- Job: a straight track for one roller of a locking toggle, set into an aluminium housing. One piece must serve above and below the roller, on both sides.
- Datum: x along the track from the pivot, depth measured back from the running face.
- Roller: 44 mm diameter, hardened, touching over 15 mm of width, rolling from x = -62 to 77.5.
- Load: 20.9 kN at rest at x = -62. With the arm blocked in mid-swing, 6.5 kN at x = -20.
- Housing: an M6 screw arrives from behind at x = -60 and reaches to 12 mm from the running face.
- Guard: an M4 screw arrives from either side at x = 46, 18 mm deep.
- Room: x = -110 to 150, 26 mm deep, 17 mm wide.
- Greased, 10 to 40 °C.
- 1,200 a year.

The locked roller sets the material. 20.9 kN on 15 mm of line gives about 1,500 MPa, so the running face must be hard. I mill the rail from 42CrMo4 flat bar, 16 mm wide, and induction-harden only that face.

Most of the rail is 12 mm thick. Under the locked roller a head 62 mm long grows to 24 mm. It spreads the load into the aluminium and gives the M6 screw 14 mm of thread, with 6 mm of steel left between drill point and track.

A 16 mm lug of the same height takes the M4 screw. Its thread goes right through, so the rail can be turned over for the other positions. Only head and lug need to seat, which leaves two short faces to grind behind after hardening. The running face is ground too: hardening one side bows the bar, and the roller has only 0.06 mm of play. The corner radii shorten both seats, so between them the rail spans 87 mm as a beam: 6.5 kN at x = -20 bends it to about 290 MPa. The 5.5 mm corner radii suit a pocket cut with an end mill.

The model, in CadQuery:

```python
"""Rail."""

import math
import cadquery as cq

PITCH = {4: 0.7, 6: 1}  # ISO 261 coarse
TAP_DRILL = {4: 3.3, 6: 5}
DRILL_POINT = 140
LEAD = 0.5  # lead-in chamfer of holes and small pieces

CRANK = 60
CAVITY_Z, TRACK_Z = 24.5, 40.5  # floors of the toggle's room and of the roller track
ROLLER_D, ROLLER_PLAY = 44, 0.06
TRACK_W = ROLLER_D + ROLLER_PLAY
RAIL_X, RAIL_HEAD_X = (-100, 142), -38
RAIL_T, RAIL_HEAD_T, RAIL_LUG, RAIL_R = 12, 24, 16, 5.5
RAIL_W = TRACK_Z - CAVITY_Z
RAIL_THREAD, RAIL_THREAD_DEPTH = 6, 14
LUG_THREAD, LUG_LEAD = 4, 0.3
EAR_X = 46
EAR_Y = 40


def tapped_hole(d, depth):
    """Half section of a blind tapped hole, as (radius, y) points from its mouth at y = 0 inward."""
    drill = TAP_DRILL[d]
    drilled = depth + math.ceil(2.5 * PITCH[d])
    cone = drill / 2 / math.tan(math.radians(DRILL_POINT / 2))
    return [(0, 0), (d / 2 + LEAD, 0), (d / 2, -LEAD), (d / 2, -depth),
            (drill / 2, -depth), (drill / 2, -drilled), (0, -drilled - cone)]


# The rail with its running face on y = 0
lug = (EAR_X - RAIL_LUG / 2, EAR_X + RAIL_LUG / 2)
corners = [(RAIL_X[0], 0), (RAIL_X[1], 0), (RAIL_X[1], RAIL_T), (lug[1], RAIL_T), (lug[1], RAIL_HEAD_T),
           (lug[0], RAIL_HEAD_T), (lug[0], RAIL_T), (RAIL_HEAD_X, RAIL_T), (RAIL_HEAD_X, RAIL_HEAD_T),
           (RAIL_X[0], RAIL_HEAD_T)]
rail = (
    cq.Workplane("XY")
    .polyline(corners).close()
    .extrude(RAIL_W / 2, both=True)
    .edges("|Z").fillet(RAIL_R)
)

# Blind thread in the back of the head
rail = rail.cut(
    cq.Workplane("XY", origin=(-CRANK, RAIL_HEAD_T, 0))
    .polyline(tapped_hole(RAIL_THREAD, RAIL_THREAD_DEPTH)).close()
    .revolve(360, (0, 0, 0), (0, 1, 0))
)

# Through thread in the lug
rail = (
    rail.copyWorkplane(cq.Workplane("XY", origin=(0, 0, RAIL_W / 2)))
    .pushPoints([(EAR_X, EAR_Y - TRACK_W / 2)])
    .cskHole(LUG_THREAD, LUG_THREAD + 2 * LUG_LEAD, 90)
)

result = rail
```
